Splashed ice cream mix and wet cloths must not get under the plastic cap that closes a robot's wrist joint. The cap's rim is Ø80 mm outside with a 2 mm wall, and it stands on an equally large machined aluminium rim. Four M2.5 screws on a Ø72 circle, at 45° to the axes, pull it down through bosses 6.6 mm wide; nothing else stops the cap, and the screws have thread to spare for up to 1 mm between the rims. The seal has to survive several openings for service, and 3,000 are needed each year.

Both rims are flat, so a flat ring cut from sheet will do; a cord would need a groove that a 2 mm wall has no room for. EPDM stands water and cleaning agents.

I take 1 mm sheet and press it to 0.8 mm. That is a 20% squeeze, and it stays within what the screws allow. The ring is Ø79.8 mm outside, so before it is squeezed it ends 0.1 mm inside the cap's edge, and 2.7 mm wide, so it reaches 0.8 mm past the inside of the wall and may lie slightly off centre. Rubber keeps its volume: the 1.9 mm under the wall gives up 0.2 mm of height and spreads by 1.9 x 0.2 / 0.8 = 0.48 mm, about half of it outward. The squeezed ring therefore shows as a thin line, about 0.14 mm proud of the cap, which does the seal no harm.

Four round ears of 3.3 mm radius reach under the bosses. The screws pass through their Ø2.8 mm holes and keep the thin ring in place. A steel-rule die cuts the outline and holes in one stroke.

CAD program (FreeCAD, mm):

```python
"""Wrist cap gasket."""

import math

import FreeCAD as App
import Part
from FreeCAD import Vector

CAP_ANGLES = (45, 135, 225, 315)
GASKET_SHEET = 1
r = 40
cap_screw_r = r - 4

ring = Part.makeCylinder(r - 0.1, GASKET_SHEET).cut(Part.makeCylinder(r - 2.8, GASKET_SHEET))

points = [Vector(cap_screw_r * math.cos(math.radians(a)), cap_screw_r * math.sin(math.radians(a)), 0)
          for a in CAP_ANGLES]
lugs = [Part.makeCylinder(3.3, GASKET_SHEET, p) for p in points]
holes = [Part.makeCylinder(1.4, GASKET_SHEET, p) for p in points]

result = ring.multiFuse(lugs).cut(holes).removeSplitter()
Part.show(result)
```
